- Carries one end of the ball screw that feeds a tray table; the same part serves both ends. 240 a year.
- Datum: the bed's top, on the screw's centre line. The screw's axis is 43.5 mm up.
- Bearings are 22 mm outside, 11 mm wide at the driven end and 7 at the free end. The wide one must stand 1.5 mm proud for its cap, which has four M3 screws on a 32 mm circle.
- The driven end also holds a motor spacer: four M4 on a 47.14 mm square about the axis.
- The bed has 6.6 mm holes at ±12 mm and 5 mm dowels, 8 high, at ±32 mm.
- An M8 sensor sits 33 mm to one side, 17 up.
- A drip cover lies 98 mm up, with M4 screws at ±32. Its lips hang down to 87.5, 79 mm apart inside. Room below them: 82 mm wide.
- Thrust: 75 N either way.

One block for both ends means that it carries every hole, and each end uses those it needs. It is milled from 6061-T6 plate, 12 mm thick, and anodised.

The bearing seat is 9.5 mm deep, so the 11 mm bearing stands 1.5 proud. The remaining 2.5 mm forms a shoulder round a 19.5 mm hole. The 7 mm bearing fits the same seat with room to float.

Thrust hardly loads it: 75 N × 43.5 mm = 3.3 N m, under 2 MPa at the foot. Thickness follows from the seat and from the M6 threads in the foot, which leave 3 mm of metal on either side.

The dowel holes are 5.1 mm, so the block slips over the bed's dowels. It is 80 mm wide below and narrows to 74 above 85 mm, 2.5 clear of each lip of the cover.

The part in CadQuery (millimetres):

```python
"""End block. Stands on the bed, its bearing seat toward +x."""

import cadquery as cq

SHEET = 1.5
FOOT_H = 25
BED_T = 8
BED_Z = FOOT_H + SHEET
BED_TOP = BED_Z + BED_T
DOWEL_SLIP = 5.1
PLATE_T = 12
BEARING_D = 22
SEAT_DEPTH = 9.5
SEAT_RELIEF_D = 19.5
CAP_PCD = 32
MOTOR_PITCH = 47.14
SENSOR_D = 8
FEED_Z = 78
RAIL_SEAT = 1
BLOCK_TOP = 13
RAIL_Z = BED_TOP - RAIL_SEAT
CARRIAGE_Z = RAIL_Z + BLOCK_TOP
END_SCREW_Y, END_DOWEL_Y, FEED_SENSOR = 12, 32, (33, CARRIAGE_Z + 5)
COVER_Y = 41
COVER_TOP = 134
COVER_SCREW_Y = 32
LEAD_IN = 0.5


def bearing_seat(body, z):
    """Seat, shoulder and cap screws of a ball screw's fixed bearing."""
    return (
        body.faces(">X").workplane(origin=(0, 0, z))
        .cboreHole(SEAT_RELIEF_D, BEARING_D, SEAT_DEPTH)
        .faces(">X").edges("%CIRCLE").chamfer(LEAD_IN)
        .faces(">X").workplane(origin=(0, 0, z))
        .polarArray(CAP_PCD / 2, 0, 360, 4).hole(3, SEAT_DEPTH)
    )


height, axis, half = COVER_TOP - SHEET - BED_TOP, FEED_Z - BED_TOP, COVER_Y - 1
end = (
    cq.Workplane("YZ")
    .polyline([(-half, 0), (half, 0), (half, height - 23), (half - 3, height - 13), (half - 3, height),
               (3 - half, height), (3 - half, height - 13), (-half, height - 23)])
    .close()
    .extrude(PLATE_T / 2, both=True)
)
end = bearing_seat(end, axis)

# a tapped hole has its thread's diameter
end = (
    end.faces(">X").workplane(origin=(0, 0, axis))
    .rarray(MOTOR_PITCH, MOTOR_PITCH, 2, 2).hole(4)
    .faces(">X").workplane(origin=(0, 0, 0))
    .pushPoints([(FEED_SENSOR[0], FEED_SENSOR[1] - BED_TOP)]).hole(SENSOR_D)
    .faces("<Z").workplane(origin=(0, 0, 0))
    .pushPoints([(0, -END_SCREW_Y), (0, END_SCREW_Y)]).hole(6, 17)
    .faces("<Z").workplane(origin=(0, 0, 0))
    .pushPoints([(0, -END_DOWEL_Y), (0, END_DOWEL_Y)]).hole(DOWEL_SLIP, 10)
    .faces(">Z").workplane(origin=(0, 0, 0))
    .pushPoints([(0, -COVER_SCREW_Y), (0, COVER_SCREW_Y)]).hole(4, 10)
)

result = end
```
